- Top and rear sides of a round floor robot. Datum: floor midway between the wheels, front −y, mm.
- Chassis towers end at z 62, with 2.9 screws from below: (±45, −132.5), (±141.5, 15), (±112, 93).
- A trim lid lies on z 76. Its 5 mm posts reach down to z 69 at (±62, −10), (±122, 76), (0, −132).
- Scanner ears: z 80, radius 33 about (0, 35), at 30, 150 and 270°.
- Air duct ears: top z 58.8, at (40.5 and −12.5, −20 and 30). Its outlet, a notch 38 wide about x 14 in the end wall at y 45.2 to 47.2, is open at the top; the deck must back the seal there down to z 70.
- Two sprung levers, z 66 to 69, bore 4.7, pivot at (±102.9, −99.3), nose at (±83.6, −130.8). Their 5 mm springs need a seat at (±81.3, −100.8).
- Two light barriers for the levers: screw ears with their top at z 68.25, at (±63.9, −106.6).
- Two wheel-drop switches stand loose on pegs, top z 60.8; the deck keeps them down at (±133.2, −34.25).
- The floating roller housing must stop when its top has risen to z 46.2, at (−40, 12).
- Keypad: a web 44 × 20 × 0.8, flush with z 76, centred on (0, −108). The scanner's lead comes through at (−19, 22).
- The bumper's inner wall is at radius 157.9, top z 73, ending at y 10.5; it moves 4 back. Its window box, 89 wide and up to z 69, reaches in to y −143.4.
- A box 202 wide, top z 72.5, slides out rearward; its catch hooks up at y 145 to 149.
- Blower air must escape at both sides.
- 150,000 a year.

One piece has to close the top, clear a moving bumper and locate everything that hangs from the deck. PC-ABS, injection moulded, gives a tough visible face and takes thread-forming screws.

The deck is 3 mm thick, from z 73 to 76, and the skirt 2.5 mm. The deck's front edge has a radius of 153 mm and turns down to z 60. That stiffens it and still leaves about 0.7 mm to the bumper when pushed in. The skirt starts at y 21.4, well behind the bumper's ends, and is left out across the box's bay.

Six bosses hang down to z 62, with 11 mm deep pilots that stop at the deck, so no screw shows. The trim lid's posts sit in cups. The lever pivots are stepped: a 7 mm shoulder sets the height and a 4.4 mm journal carries the lever.

Each side has 70 vents of 2.2 mm. A slide forms them together with the skirt's face. The skirt's end flanges taper by 5° so that the core can shut there.

The model, in build123d:

```python
"""Upper shell."""

import math
from build123d import *

WALL, THIN, DRAFT, SHUT_OFF = 2.5, 1.8, 0.6, 3
ROOT_R = 0.6  # at the roots of ribs and bosses; walls meet with a radius of half their thickness
SMALL_PILOT, SMALL_CLEAR, SMALL_BOSS = 1.8, 2.5, 5  # for 2.2 thread-forming screws
LARGE_PILOT = 2.3
LARGE_BOSS = 6
TOWERS = [(s * x, y) for x, y in ((45, -132.5), (141.5, 15), (112, 93)) for s in (1, -1)]
TOWER_TOP = 62
BODY_R = 160
LEVER_R, LEVER_ANGLE, LEVER_Z, LEVER_T = 143, 46, 66, 3
LEVER_NOSE, LEVER_SPRING_AT, LEVER_SPRING_L, LEVER_FLAG_AT, BREAKER_IN = (36, 8.05), 16, 12, 33, 16
DECK_Z, DECK_TOP, DECK_FRONT_R, APRON_Z, SKIRT_R, SKIRT_Z, SKIRT_Y, FLANGE_TAPER = 73, 76, 153, 60, 159, 17.3, 22, 5
VENT_YS, VENT_ZS, VENT_D = [y + 3.8 * k for y in (32, 52.5) for k in range(5)], [35 + 3.6 * k for k in range(7)], 2.2
TRIM_SCREWS = [(62, -10), (-62, -10), (122, 76), (-122, 76), (0, -132)]
TRIM_SEAT = 69
TURRET_AT = (0, 35)
SCANNER_EAR_R = 33
SCANNER_EAR_Z = 80
SCANNER_LEAD_AT = (-19, 22)
KEYS = [(11, -108), (-11, -108)]
MODULE = 0.6
PINION_TEETH = 12
OUTPUT_TEETH = 42
WHEEL_TRAIN, BRUSH_TRAIN = (24, 30, 36, OUTPUT_TEETH), (30, 36, OUTPUT_TEETH)
WHEEL_AXES, BRUSH_AXES = ([(sum(MODULE * (PINION_TEETH + z) / 2 for z in t[:k + 1]), 0) for k in range(len(t))] for t in (WHEEL_TRAIN, BRUSH_TRAIN))
ARM_L = WHEEL_AXES[-1][0]
WHEEL_D = 70
ARM_TILT = 2.5
PIVOT_Z = WHEEL_D / 2 + ARM_L * math.sin(math.radians(ARM_TILT))
HOUSING_ROOF = 55
DROP_SWITCH_AT = (133.2, -32.75)
ROLLER_Y = 10.5
ROLLER_Z = 19.5
CHAMBER_R = 20.8
FLOAT_Y = -26
FLOAT_RANGE = 6
BLOWER_AT = (14, -58)
DUCT_Z = 57
DUCT_END_Y = 47.2
OUTLET_W = 38
DUCT_SCREWS = [(BLOWER_AT[0] + s * 26.5, y) for s in (1, -1) for y in (-20, 30)]
BOX_HALF = 101
CATCH_Y = 143
ADD, CUT, KEEP, ASIDE = Mode.ADD, Mode.SUBTRACT, Mode.INTERSECT, Mode.PRIVATE


def sin(degrees):
    return math.sin(math.radians(degrees))


def cos(degrees):
    return math.cos(math.radians(degrees))


def tan(degrees):
    return math.tan(math.radians(degrees))


def polar(r, angle, about=(0, 0)):
    return about[0] + r * cos(angle), about[1] + r * sin(angle)


def rim(r, angle):
    """A place on the rim, so many degrees from the front toward the left."""
    return polar(r, angle - 90)


def both(*spots):
    return [(s * x, y) for s in (1, -1) for x, y in spots]


def feature(solids, mode):
    if mode != ASIDE:
        add(solids, mode=mode)
    return solids


def outline(points, r=0):
    with BuildSketch() as sketch:
        Polygon(*points, align=None)
        if r:
            fillet(sketch.vertices(), r)
    return sketch.sketch


def rect(x0, x1, y0, y1, r=0):
    return outline([(x0, y0), (x1, y0), (x1, y1), (x0, y1)], r)


def pad(sketch, z0, z1, mode=ADD, draft=DRAFT, on=Plane.XY):
    """An extrusion from z0 to z1 that narrows toward z1 by its draft."""
    solid = extrude(sketch, abs(z1 - z0), taper=draft, mode=ASIDE)
    return feature(on.offset(z0).location * (solid if solid.center().Z * (z1 - z0) > 0 else solid.mirror(Plane.XY)), mode)


def block(x0, x1, y0, y1, z0, z1, mode=ADD, r=0, draft=DRAFT):
    """A drafted block; up to 3 mm high it needs no draft."""
    return pad(rect(x0, x1, y0, y1, r), z0, z1, mode, draft * (abs(z1 - z0) > 3))


def wedge(x0, x1, y0, y1, z0, z1, mode=ASIDE):
    """An opening of this size at z1, that widens toward z0 so that the mould's halves can shut on its sides."""
    grow = abs(z1 - z0) * tan(SHUT_OFF)
    return pad(rect(x0 - grow, x1 + grow, y0 - grow, y1 + grow), z0, z1, mode, SHUT_OFF)


def posts(spots, d, z0, z1, mode=ADD, draft=DRAFT, on=Plane.XY):
    """Round posts, d across at z1, that widen toward z0 by their draft."""
    h, solids = abs(z1 - z0), []
    for x, y in spots:
        foot = Plane(origin=(x, y, z0), z_dir=(0, 0, z1 - z0))
        solids.append(on.location * (Solid.make_cone(d / 2 + h * tan(draft), d / 2, h, foot) if draft and h > 3 else Solid.make_cylinder(d / 2, h, foot)))
    return feature(solids if len(solids) > 1 else solids[0], mode)


def rods(spots, d, z0, z1, mode=ADD, on=Plane.XY):
    return posts(spots, d, z0, z1, mode, 0, on)


def holes(spots, d, z0, z1, on=Plane.XY):
    return rods(spots, d, z0, z1, CUT, on)


def pilots(spots, d, mouth, end):
    """Cored holes, d across 3 mm from their mouth, that narrow by their draft."""
    return posts(spots, d - 2 * (abs(end - mouth) - 3) * tan(DRAFT), mouth, end, CUT)


def turned(profile, mode=ADD, at=(0, 0), span=None):
    """A profile in r and z, revolved about an upright axis; span in degrees from the front."""
    face = Plane.XZ * (outline(profile) if isinstance(profile, list) else profile)
    start, end = span or (0, 360)
    return feature(Pos(*at) * Rot(0, 0, start - 90) * revolve(face, Axis.Z, end - start, mode=ASIDE), mode)


def sided(solid, mode=ADD):
    return feature([solid, solid.mirror(Plane.YZ)], mode)


def inside_corners(part):
    """The edges at which two faces meet in a sharp inside corner."""
    normals = {}
    for face in part.faces():
        for edge in face.edges().filter_by(lambda edge: edge.length > 0):
            normals.setdefault(edge, []).append(face.normal_at(edge @ 0.5))
    return [edge for edge, sides in normals.items() if sides[0].cross(sides[-1]).dot(edge % 0.5) < -sin(40)]


def round_inside(builder, r, *features):
    """Fillets the inside corners on these features, or all of them."""
    solids = [solid for shape in features for solid in shape.solids()]
    fillet([edge for edge in inside_corners(builder.part) if not solids or any(solid.is_inside(edge @ 0.5, 0.01) for solid in solids)], r)


LEVERS = [Location(Plane((*rim(LEVER_R, s * LEVER_ANGLE), LEVER_Z + LEVER_T / 2), (-s * cos(LEVER_ANGLE), -sin(LEVER_ANGLE), 0), (0, 0, s))) for s in (1, -1)]


def spot(frame, x=0, y=0, z=0):
    return tuple((frame * Pos(x, y, z)).position)


ROLLER_OUT = (ROLLER_Y - FLOAT_Y, ROLLER_Z - PIVOT_Z)
SCANNER_BOSSES = [polar(SCANNER_EAR_R, a, TURRET_AT) for a in (30, 150, 270)]
BREAKERS = [frame * Pos(LEVER_FLAG_AT - 0.7, -BREAKER_IN) for frame in LEVERS]
BREAKER_BOSSES = [spot(frame, 0, -7)[:2] for frame in BREAKERS]


def skirt_solid(inset, top):
    return turned([(0, SKIRT_Z - inset), (SKIRT_R - inset, SKIRT_Z - inset), (SKIRT_R - inset - (top - SKIRT_Z + inset) * tan(DRAFT), top), (0, top)], ASIDE)


def vent_pins():
    return rods([(y, z) for y in VENT_YS for z in VENT_ZS], VENT_D, 135, BODY_R, ASIDE, Plane.YZ)


def box_bay():
    return block(-BOX_HALF - 0.9, BOX_HALF + 0.9, 60, 190, SKIRT_Z - 1, DECK_Z, ASIDE, draft=0.55)


def under_deck(grow):
    """The room inside the deck's front edge, which hangs behind the bumper; from that edge down, the skirt's end flanges taper away."""
    r = DECK_FRONT_R + 0.2 + grow
    return turned([(0, 0), (r + APRON_Z * tan(FLANGE_TAPER), 0), (r, APRON_Z), (r - 1, APRON_Z), (r - 1.2, DECK_Z), (0, DECK_Z)], ASIDE)


def apron_notches():
    """Room in the deck's front edge for the bumper's window and the levers' noses."""
    return [wedge(-48, 48, -170, -135, SKIRT_Z, DECK_Z), *posts([spot(frame, *LEVER_NOSE)[:2] for frame in LEVERS], 24, SKIRT_Z, DECK_Z, ASIDE, SHUT_OFF)]


SWITCH_T = 5.8

_, lifted = polar(math.hypot(*ROLLER_OUT), math.degrees(math.atan2(ROLLER_OUT[1], ROLLER_OUT[0])) + FLOAT_RANGE, (FLOAT_Y, PIVOT_Z))
with BuildPart() as shell:
    add(skirt_solid(0, DECK_TOP))
    chamfer(shell.edges().group_by(Axis.Z)[-1], 1.5)
    block(-170, 170, SKIRT_Y - 0.6, 170, SKIRT_Z - 1, DECK_TOP + 1, KEEP)
    add(skirt_solid(WALL, DECK_Z) - block(-170, 170, 0, SKIRT_Y + WALL, DECK_Z, SKIRT_Z - 1, ASIDE), mode=CUT)  # leaves a flange at either end
    round_inside(shell, WALL / 2)
    add(under_deck(0) & block(-170, 170, 0, SKIRT_Y + 2 * WALL, SKIRT_Z - 1, DECK_Z, ASIDE), mode=CUT)
    add(box_bay(), mode=CUT)
    with BuildSketch(mode=ASIDE) as deck:
        add(outline([(0, DECK_TOP), (DECK_FRONT_R, DECK_TOP), (DECK_FRONT_R + 0.2, APRON_Z), (DECK_FRONT_R - THIN, APRON_Z), (DECK_FRONT_R - 2, DECK_Z), (0, DECK_Z)]))
        fillet(deck.vertices().sort_by_distance((DECK_FRONT_R - 2, DECK_Z))[0], WALL / 2)
    turned(deck.sketch, span=(-99, 99))
    turned([(0, DECK_Z), (DECK_FRONT_R - 3, DECK_Z), (DECK_FRONT_R - 3, DECK_TOP), (0, DECK_TOP)])
    feature(apron_notches(), CUT)
    pivots = [spot(frame)[:2] for frame in LEVERS]
    posts(pivots, 7, DECK_Z, LEVER_Z + LEVER_T + 0.1)
    posts(pivots, 4.4, LEVER_Z + LEVER_T + 0.1, LEVER_Z - 0.2)
    seat = -2.5 - LEVER_SPRING_L
    cradle = outline([(LEVER_SPRING_AT + u, seat + v) for u, v in ((-4.4, 5), (-4.4, -1.8), (4.4, -1.8), (4.4, 5), (2.7, 5), (2.7, 0), (-2.7, 0), (-2.7, 5))])
    sided(pad(cradle, DECK_Z - LEVER_Z - LEVER_T / 2, -3.2, ASIDE, DRAFT, Plane(LEVERS[0])))
    posts(BREAKER_BOSSES, SMALL_BOSS, DECK_Z, LEVER_Z + LEVER_T / 2 + 0.75)
    for s in (1, -1):  # ribs keep the light barriers from turning
        sided(pad(rect(s * 3.08, s * 4.4, -9.4, -5), DECK_Z - LEVER_Z - LEVER_T / 2, -0.75, ASIDE, DRAFT, Plane(BREAKERS[0])))
    round_inside(shell, ROOT_R, *posts(TOWERS, LARGE_BOSS, DECK_Z, TOWER_TOP), *posts(TRIM_SCREWS, 8.8, DECK_Z, TRIM_SEAT - 1.6))
    posts(DUCT_SCREWS, SMALL_BOSS, DECK_Z, DUCT_Z + THIN)
    posts(SCANNER_BOSSES, SMALL_BOSS, DECK_TOP, SCANNER_EAR_Z)
    block(BLOWER_AT[0] - OUTLET_W / 2 + 0.45, BLOWER_AT[0] + OUTLET_W / 2 - 0.45, DUCT_END_Y - 2, DUCT_END_Y - 0.15, DECK_Z, DECK_Z - 3)  # backs the duct's seal
    posts(both((DROP_SWITCH_AT[0], DROP_SWITCH_AT[1] - 1.5)), 2.4, DECK_Z, HOUSING_ROOF + SWITCH_T + 0.1)  # keep the drop switches on their pegs
    block(-41, -39, ROLLER_Y - 5, ROLLER_Y + 8, DECK_Z, lifted + CHAMBER_R + 2)  # the roller's upper stop
    posts(TRIM_SCREWS, SMALL_BOSS + 0.4, DECK_TOP, TRIM_SEAT, CUT)
    holes(TRIM_SCREWS, SMALL_CLEAR, 60, DECK_TOP)
    pilots(TOWERS, LARGE_PILOT, TOWER_TOP, DECK_Z)
    pilots(DUCT_SCREWS, SMALL_PILOT, DUCT_Z + THIN, DECK_Z)
    pilots(pivots + BREAKER_BOSSES, SMALL_PILOT, LEVER_Z - 0.2, DECK_Z + 0.9)
    pilots(SCANNER_BOSSES, SMALL_PILOT, SCANNER_EAR_Z, DECK_Z + 0.9)
    holes([SCANNER_LEAD_AT], 12, DECK_Z, DECK_TOP)
    block(-22.2, 22.2, KEYS[0][1] - 10.2, KEYS[0][1] + 10.2, DECK_TOP, DECK_TOP - 0.8, CUT, 5)
    block(-19, 19, KEYS[0][1] - 7.5, KEYS[0][1] + 7.5, DECK_TOP, DECK_Z, CUT, 4)
    block(-6.4, 6.4, CATCH_Y + 2, CATCH_Y + 6.1, DECK_TOP, DECK_Z, CUT)  # the box's catch
    pins = vent_pins()
    feature(pins + [pin.mirror(Plane.YZ) for pin in pins], CUT)

result = shell.part
```
